Needed: a cover for two adjustment slots in the side wall of an outdoor robot. A chain tensioner inside the wall is held by two M6 cap screws that pass through the slots. To tension the chain, a fitter loosens both screws and slides the tensioner down.

- The slots are vertical, 30 mm apart, 6.6 mm wide and 36.6 mm long overall.
- The screws travel 30 mm, from one end of the slots to the other.
- The slots must stay covered at every setting, against stones and splashed mud.
- The screw heads are 10 mm across and must not sink into the slots.
- A swinging arm leaves 24 mm to the rear of the line midway between the slots.
- The piece sits outside, in full weather.
- 80 a year.

A fixed cover would need slots of its own. This one moves with the screws instead: two plain 6.6 mm holes, 30 mm apart, carry it along as the tensioner slides.

That sets its height. With the screws at one end, the slot runs 33.3 mm away from them. The plate reaches 37 mm up and down, 74 mm in all, so 3.7 mm still overlaps at either end of travel. It is 46 mm wide, which covers 4.7 mm beyond the slots' outer edges and stays 1 mm inside the arm's room.

It is laser-cut from 3 mm 6061 aluminium and painted. That thickness carries the screw heads across the open slot and spreads their clamping onto the wall at both sides. The corners have a 4 mm radius. There is no bend or thread.

The part in CadQuery (millimetres):

```python
"""Slipper cover. Slides with the slipper and keeps the side's slots shut"""

import cadquery as cq

T3 = 3.04
CLEAR = {3: 3.4, 4: 4.5, 5: 5.5, 6: 6.6, 8: 9, 10: 11}  # clearance holes
SLIPPER_HOLES = (-15, 15)
SLIPPER_TRAVEL = 30
SLIPPER_PLATE = 46


def flat_pad(length, width, thickness, corner=2):
    return (
        cq.Workplane("XY")
        .box(length, width, thickness, centered=(True, True, False))
        .edges("|Z")
        .fillet(corner)
    )


height = 2 * SLIPPER_TRAVEL + 14
thickness = T3
hole = CLEAR[6]

plate = (
    flat_pad(SLIPPER_PLATE, height, thickness, 4)
    .faces(">Z")
    .workplane(origin=(0, 0, thickness))
    .pushPoints([(x, 0) for x in SLIPPER_HOLES])
    .hole(hole)
)

result = plate
```
